A swinging arm needs two adjustable end stops, and the same part must clamp the edge of a 1.5 mm deck sheet onto a steel ledge.

Two M5 screws hold the sheet to the ledge, 62 mm apart; the first is the datum. The stops are upright M5 bolts with urethane buffers, on a line 14.5 mm inboard of the screws. One stands 10 mm before the first screw, the other 20 mm beyond the second. The ledge ends 10 mm inboard of the screw line. The bolts are 20 mm long under the head, and the sheet has a 5.5 mm hole below each for its end.

The arm presses a bolt down with up to 113 N, about 1,700 times an hour. At the lower stop there are 20 mm between sheet and arm, and the bolt's head and buffer take 6 of them. The bolts must keep their setting. It gets wet.

The two jobs give a strip with two lugs. The strip, 122 x 15 mm, spreads the screws' pressure along the sheet. The lugs, 13 mm wide, carry the stop bolts inboard.

I choose 8 mm aluminium plate. It gives each M5 stop thread 1.6 diameters, so the bolts stand firm. It also leaves 6 mm under the lower bolt's head for a locknut and adjustment. The bolt stands 7 mm out from the strip's edge, so a lug sees 113 x 7 / 139 mm³ = 6 MPa, which is low enough for endless knocks.

The outline is laser-cut with its corners rounded to 1.5 mm. The two 5.5 mm screw holes and the two M5 holes are drilled, being smaller than the plate's thickness, and the latter are tapped. This alloy stands the wet without a coating.

The part in CadQuery (millimetres):

```python
"""Stop cleat, with a lug for each of the swing's stop bolts.

The origin is the middle of the strip's underside. The first screw is at X = -31, Y = 0; inboard is -Y.
"""

import cadquery as cq

CLEAR = {3: 3.4, 4: 4.5, 5: 5.5, 6: 6.6, 8: 9}
BED_W = 290
LEDGE_W = 50
EDGE_W = 25
POST_Y = BED_W / 2 + LEDGE_W + EDGE_W / 2
BLOCK_W = 30
PLATE_T = 6
PLATE_OUT = POST_Y - BLOCK_W / 2
PLATE_IN = PLATE_OUT - PLATE_T
SHELF_W = 20
SHELF_Y = PLATE_IN - SHELF_W / 2
DECK_SCREW_XS = (-112, -50)
CLEAT_X, CLEAT_L, CLEAT_W, CLEAT_T = sum(DECK_SCREW_XS) / 2, 122, 15, 8
BUFFER_XS = (-122, -30)
BUFFER_LUG = 13
ARM_YS = (-145, 162)  # the second is the line of the arm that meets the stops

reach = SHELF_Y - ARM_YS[1]
lug_l = reach + BUFFER_LUG / 2

cleat = (
    cq.Workplane("XY")
    .rect(CLEAT_L, CLEAT_W)
    .extrude(CLEAT_T)
    .pushPoints([(x - CLEAT_X, -lug_l / 2) for x in BUFFER_XS])
    .rect(BUFFER_LUG, lug_l)
    .extrude(CLEAT_T)
    .edges("|Z")
    .fillet(1.5)
    .faces(">Z")
    .workplane(origin=(0, 0, 0))
    .pushPoints([(x - CLEAT_X, 0) for x in DECK_SCREW_XS])
    .hole(CLEAR[5])
    .pushPoints([(x - CLEAT_X, -reach) for x in BUFFER_XS])
    .hole(5)
)

result = cleat
```
